Solar wings fold flat over a fixed panel and open by 180 degrees. Each hinge needs two leaves, one per panel, 96 a year. Measure from the hinge axis. A panel is two 0.5 mm skins with a 5 mm gap between them, from 2 to 7 mm below the axis; its edge is cut back to 8 mm, and its core may be pocketed 60 mm along the hinge, up to 36 mm inboard. M3 screws pass a skin 22 mm inboard, 16 mm either side of the middle. The pin is 3.92 mm thick. A spring's 0.8 mm leg enters 12.3 mm from the middle, 4.5 mm below the axis. At 180 degrees a spring strip on the fixed panel's outer skin, 7.5 mm below the axis, must catch the wing by a 7.5 mm window, 16.9 mm from the middle; the window's catching edge lies 0.1 mm outboard of the axis. Hinges stand 380 mm apart; a wing may be 100 K warmer. Each carries 56 N at launch and stops 0.1 J.

The two leaves can be one shape, turned end for end. A tongue 52 mm wide and 4.8 thick goes between the skins with 0.1 mm of adhesive on each side; its tip is chamfered to slide in, and two M3 threads back up the bond.

Two knuckles, 5.75 mm long, are placed off-centre, so that each lies beside one of the other leaf. The pin is then sheared rather than bent. Gaps of 0.5 mm let the wing float: 380 x 23e-6 x 100 = 0.9 mm, shared by two hinges.

The foot of each knuckle reaches 6 mm past the axis as a toe. At 180 degrees the toes meet the other leaf's edge and stop the wing. A tooth, 3 mm wide, reaches 8.5 mm from the axis, through the strip's window. Toes and tooth are struck at each opening, hence 7075-T6. A 1.5 mm hole takes the spring's leg. The leaf is milled from both sides and on edge; the 4 mm pin holes are reamed in line.

The model, in CadQuery:

```python
"""Hinge leaf."""

import cadquery as cq

CORE_T = 5
SKIN_T = 0.5
WING_GAP = 3
LEAF_L, LEAF_W, LEAF_EDGE, LEAF_SCREW, PIN_D = 52, 32, 6, (16, 22), 4
KNUCKLE_L = 6
KNUCKLE_R = 4.2
KNUCKLE_PLAY = 0.25
LEAF_IN, LEAF_GLUE, LEAF_LEAD = WING_GAP / 2 + SKIN_T, 0.1, 0.6
TOOTH_W = 3
TOOTH_R = LEAF_IN + CORE_T + SKIN_T + 1
SPRING_HOLE = 1.5
SPRING_WIRE = 0.8
SPRING_R = LEAF_IN + CORE_T / 2
SPRING_TURNS = 20.5
SPRING_PITCH = 1.2

SPRING_X = SPRING_TURNS * SPRING_PITCH / 2
INNER_KNUCKLE, TONGUE_TOP, TONGUE_FLOOR = LEAF_L / 2 - 2 * KNUCKLE_L, -LEAF_IN - LEAF_GLUE, LEAF_GLUE - LEAF_IN - CORE_T


def make_hinge_leaf():
    """Its tongue is bonded between a panel's skins, on a jig that holds both hinges in line.
    Each knuckle lies next to one of the other leaf, so that the pin is sheared
    and not bent; at 180 degrees their toes meet the other leaf's edge, and the tooth drops into the latch"""
    high, floor = TONGUE_TOP, TONGUE_FLOOR
    part = (
        cq.Workplane("XY", origin=(0, LEAF_EDGE, floor))
        .box(LEAF_L, LEAF_W - LEAF_EDGE, high - floor, centered=(True, False, False))
        .edges("|X and >Y")
        .chamfer(LEAF_LEAD)
    )
    for x in (-LEAF_L / 2, INNER_KNUCKLE):
        knuckle = (
            cq.Workplane("YZ", origin=(x, 0, 0))
            .polyline([
                (-LEAF_EDGE, floor),
                (LEAF_EDGE, floor),
                (LEAF_EDGE, high),
                (KNUCKLE_R, high),
                (KNUCKLE_R, KNUCKLE_R),
                (-KNUCKLE_R, KNUCKLE_R),
                (-KNUCKLE_R, high),
                (-LEAF_EDGE, high),
            ])
            .close()
            .extrude(KNUCKLE_L - KNUCKLE_PLAY)
        )
        part = part.union(knuckle)
    tooth = cq.Workplane("XY", origin=(INNER_KNUCKLE, -TOOTH_W, -TOOTH_R)).box(
        KNUCKLE_L - KNUCKLE_PLAY, TOOTH_W, TOOTH_R + floor, centered=False
    )
    pin_hole = cq.Workplane("YZ", origin=(-LEAF_L / 2, 0, 0)).circle(PIN_D / 2).extrude(LEAF_L)
    spring_hole = (
        cq.Workplane("XZ", origin=(SPRING_X, LEAF_EDGE, (SPRING_HOLE - SPRING_WIRE) / 2 - SPRING_R - 0.05))
        .circle(SPRING_HOLE / 2)
        .extrude(-7)
    )
    screw_holes = (
        cq.Workplane("XY")
        .pushPoints([(k * LEAF_SCREW[0], LEAF_SCREW[1]) for k in (-1, 1)])
        .circle(3 / 2)
        .extrude(2 * floor)
    )
    return part.union(tooth).cut(pin_hole).cut(spring_hole).cut(screw_holes)


result = make_hinge_leaf()
```
